Boards are pushed along this guide on a table saw; 1,500 a year. Measure from its front end and from the table's top.

- The table reaches from 98 to 628 mm, and boards need guiding over its whole depth.
- A steel support stands to the right of the guide. Two M8 hexagon bolts come out of its upright face at 133 and 263 mm, 21.5 mm above the table. The guide must slide on over their heads.
- In normal use the guiding face stands 30 mm from the support's face, as the width scale is set to that.
- For narrow strips the user refits the guide with a low edge, at most 12 mm above the table, that passes under a blade guard reaching 17 mm over it.
- It must not rub on the table in either position.
- A side push of 50 N at the rear end should move it by less than 0.5 mm, the support taken as rigid.

The guide needs two positions on the same bolts, so its section has two T-slots at right angles, each 20 mm from the edge that faces the table. Either way it hangs 1.5 mm clear of the top.

The section is a 30 × 29 mm box with an 8 mm fin rising to 60 mm. Upright, it gives a 60 mm high face, 30 mm from the support. Laid flat, the fin becomes a low edge that ends 9.5 mm above the table. It reaches 31 mm beyond the box, enough to pass under the guard.

A constant section with slots calls for an extrusion: aluminium 6063-T6, sawn to 628 mm and anodised, so that boards slide on it. The outer walls are 2.2 mm.

The rear end stands 365 mm beyond the second bolt. The section has about 45,000 mm⁴ against side bending, but it is lopsided and so also bends a little up or down, which leaves about 36,000 mm⁴. 50 N there moves it 50 × 365³ / (3 × 70,000 × 36,000) = 0.32 mm, within the 0.5 mm.

CAD program (FreeCAD, mm):

```python
"""Rip fence, drawn upright: y runs back from its front end, and z = 0 is its underside, 1.5 mm above the table's top."""

import FreeCAD as App
import Part
from FreeCAD import Vector

LIP = 2.2
RIP_L = 628
RIP_BOX = 30
RIP_H = 60
RIP_SLOT = 20


def bar(points):
    """Bar of the fence's length, from the (x, z) corners of its section."""
    corners = [Vector(x, 0, z) for x, z in points]
    return Part.Face(Part.makePolygon(corners + corners[:1])).extrude(Vector(0, RIP_L, 0))


def t_slot(m=6):
    """Slot for the head of an ISO 4017 bolt; its mouth lies at the origin and it goes down."""
    mouth = m / 2 + 0.3
    head = HEX[m][0] / 2 + 0.3
    bottom = -LIP - HEX[m][1] - 1.5
    return bar([(-mouth, 0), (-mouth, -LIP), (-head, -LIP), (-head, bottom),
                (head, bottom), (head, -LIP), (mouth, -LIP), (mouth, 0)])


HEX = {5: (8, 3.5, 4.7), 6: (10, 4, 5.2), 8: (13, 5.3, 6.8), 10: (16, 6.4, 8.4), 12: (18, 7.5, 10.8), 16: (24, 10, 8)}  # across flats, head, nut

box, fin, wall = RIP_SLOT + 9, 8, LIP

fence = bar([(0, 0), (RIP_BOX, 0), (RIP_BOX, box), (fin, box), (fin, RIP_H), (0, RIP_H)])
long_edges = [e for e in fence.Edges if abs(e.CenterOfMass.y - RIP_L / 2) < 0.01]
outer = [e for e in long_edges if e.CenterOfMass.x > RIP_BOX - 0.01 or e.CenterOfMass.z > RIP_H - 0.01]
fence = fence.makeFillet(1, outer)
inner = [e for e in fence.Edges if e.CenterOfMass.distanceToPoint(Vector(fin, RIP_L / 2, box)) < 0.01]
fence = fence.makeFillet(2, inner)

cavity = bar([(wall, wall), (RIP_SLOT - 9, wall), (RIP_SLOT - 9, 9 + wall), (RIP_BOX - 9 - wall, 9 + wall), (RIP_BOX - 9 - wall, box - wall), (fin - wall, box - wall),
              (fin - wall, RIP_H - wall), (wall, RIP_H - wall)])

side_slot = t_slot(8).rotated(Vector(0, 0, 0), Vector(0, 1, 0), 90).translated(Vector(RIP_BOX, 0, RIP_SLOT))
bottom_slot = t_slot(8).rotated(Vector(0, 0, 0), Vector(0, 1, 0), 180).translated(Vector(RIP_SLOT, 0, 0))

result = fence.cut(cavity).cut(side_slot).cut(bottom_slot)
Part.show(result)
```
